Design the link that carries R134a from one condenser tube to the next. A condenser has eight such places, so we use 8,000 a year.

The two copper tube ends lie side by side, 25.4 between centres, and face the same way. Each is belled to a braze socket of 9.60 bore, 6 deep. With the sockets' mouths as datum, a louvred side panel begins 29.8 away. The refrigerant reaches 18 bar and the first bends run hot. The joints are torch brazed, and the inside must stay clean and dry.

The sockets call for 9.52 mm tube, which leaves 0.08 mm on the diameter for the braze to creep in. Copper matches the condenser's tubes and brazes to them without flux.

It is a plain U, bent on a CNC bender. The 25.4 mm spacing gives a centreline radius of 12.7 mm. That is tight for this tube, so I keep a wall of 0.75 mm: the outside of the bend thins to about 0.55 mm, and 18 bar stresses it to 1.8 × 4.0 / 0.55 = 13 MPa, low even for annealed copper.

Each leg has 15.3 mm of straight tube. Of this 6 mm fills the socket, and 9.3 mm keeps the bend, which is no longer quite round, out of the joint and gives the torch room. The U then ends 26.8 mm from the mouths and clears the panel by 3 mm.

CAD program (OpenSCAD, mm):

```openscad
// Return bend. The sockets' mouths lie at x = 124, and the U bulges toward +x; x = 0 is the condenser's middle.

$fn = 96;

TUBE = 9.52;
TUBE_WALL = 0.75;
SOCKET = 6;
TUBE_PITCH = 25.4;
HAIRPIN_END = 124;
BEND_X = 146;
LINE_R = TUBE_PITCH / 2;
eps = 0.01;

// A round bar along the U: two straights and a half turn; extra lengthens its open ends.
module route(d, extra = 0) {
    start = HAIRPIN_END - SOCKET - extra;
    bend = BEND_X - LINE_R;

    for (z = [-LINE_R, LINE_R])
        translate([start, 0, z])
            rotate([0, 90, 0])
                cylinder(d = d, h = bend - start + eps);

    translate([bend, 0, 0])
        rotate([90, 0, 0])
            rotate([0, 0, -90])
                rotate_extrude(angle = 180)
                    translate([LINE_R, 0])
                        circle(d = d);
}

module tube(bore, d) {
    difference() {
        route(d);
        route(bore, eps);
    }
}

tube(TUBE - 2 * TUBE_WALL, TUBE);
```
